First gear in a servo's reduction, on the motor shaft. Heights are from the motor's front face.
- Shaft: 1.5 mm diameter, plain, ending at 3.6 mm with a 0.15 mm chamfer. Its rear end can be backed by an anvil.
- Drives a brass wheel of 50 teeth, module 0.3, 20 degree flanks, profile shift -0.4, centred 9.0 mm away. The wheel's face runs from 2.55 to 3.75 mm and can float up by 0.2 mm and down by 0.05 mm.
- Ratio 5:1.
- Torque 5.9 mN m at stall; up to 15,600 rpm (on 7.2 V), greased.
- It turns inside a chamber 4.4 mm in diameter that ends at 4.7 mm. The motor's boss reaches 1.0 mm.
- 30,000 a year.

A ratio of 5:1 against 50 teeth means 10 teeth. So few would be undercut, so I shift the profile by +0.4, which matches the wheel and keeps the centres at 9.0 mm. The tips come to 3.84 mm, 0.28 mm clear of the chamber.

Tooth load is only 5.9 / 1.5 = 3.9 N, so free-cutting brass is enough. I turn the blank, ream it and hob it. The face is 1.9 mm. Pressed on to stand from 2.35 to 4.25 mm, it covers the wheel through its float.

The bore is 1.48 mm for a press on the 1.5 mm shaft, and leaves 0.5 mm of brass under the tooth roots. The shaft reaches 1.25 mm into it; less the chamfers on the bore and the shaft's end, about 0.95 mm of length really grips. Even at a modest 50 MPa and friction of 0.1 that holds 17 N mm, nearly three times the stall torque. Chamfers at both ends of the bore lead the shaft in.

The model, in CadQuery:

```python
"""Motor pinion. Origin: the middle of its lower end, 2.35 mm above the motor's front face."""

import math
import cadquery as cq


class Teeth:
    def __init__(self, module, count, shift, pressure_angle, backlash):
        self.module = module
        self.count = count
        self.shift = shift
        self.pressure_angle = pressure_angle
        self.backlash = backlash


MOTOR_PINION = Teeth(0.3, 10, 0.4, 20, 0.01)
EDGE = 0.15
MOTOR_PINION_FACE = 1.9
MOTOR_PINION_BORE = 1.48


def tip_d(teeth):
    return teeth.module * (teeth.count + 2 + 2 * teeth.shift)


def root_d(teeth):
    return teeth.module * (teeth.count - 2.5 + 2 * teeth.shift)


def toothed(teeth):
    """Outline of an involute spur gear, with a tooth on +X."""
    alpha = math.radians(teeth.pressure_angle)
    pitch, tip, root = teeth.module * teeth.count / 2, tip_d(teeth) / 2, root_d(teeth) / 2
    base = pitch * math.cos(alpha)
    thickness = teeth.module * (math.pi / 2 + 2 * teeth.shift * math.tan(alpha)) - teeth.backlash

    def flank(r, tooth, side):
        roll = math.acos(base / max(r, base))
        half = thickness / (2 * pitch) + math.tan(alpha) - alpha - math.tan(roll) + roll
        angle = 2 * math.pi * tooth / teeth.count + side * half
        return r * math.cos(angle), r * math.sin(angle)

    foot = base if base > root + 0.1 * teeth.module else root
    middle = (foot + tip) / 2
    outline = cq.Workplane("XY").moveTo(*flank(root, 0, -1))
    for k in range(teeth.count):
        if foot > root:
            outline = outline.lineTo(*flank(foot, k, -1))
        outline = (
            outline.threePointArc(flank(middle, k, -1), flank(tip, k, -1))
            .threePointArc(flank(tip, k, 0), flank(tip, k, 1))
            .threePointArc(flank(middle, k, 1), flank(foot, k, 1))
        )
        if foot > root:
            outline = outline.lineTo(*flank(root, k, 1))
        outline = outline.threePointArc(flank(root, k + 0.5, 0), flank(root, k + 1, -1))
    return outline.close()


teeth = MOTOR_PINION
face = MOTOR_PINION_FACE
bore = MOTOR_PINION_BORE

result = (
    toothed(teeth)
    .extrude(face)
    .faces(">Z")
    .workplane(origin=(0, 0, face))
    .hole(bore)
    .edges("%CIRCLE")
    .filter(lambda e: e.IsClosed())
    .chamfer(EDGE)
)
```
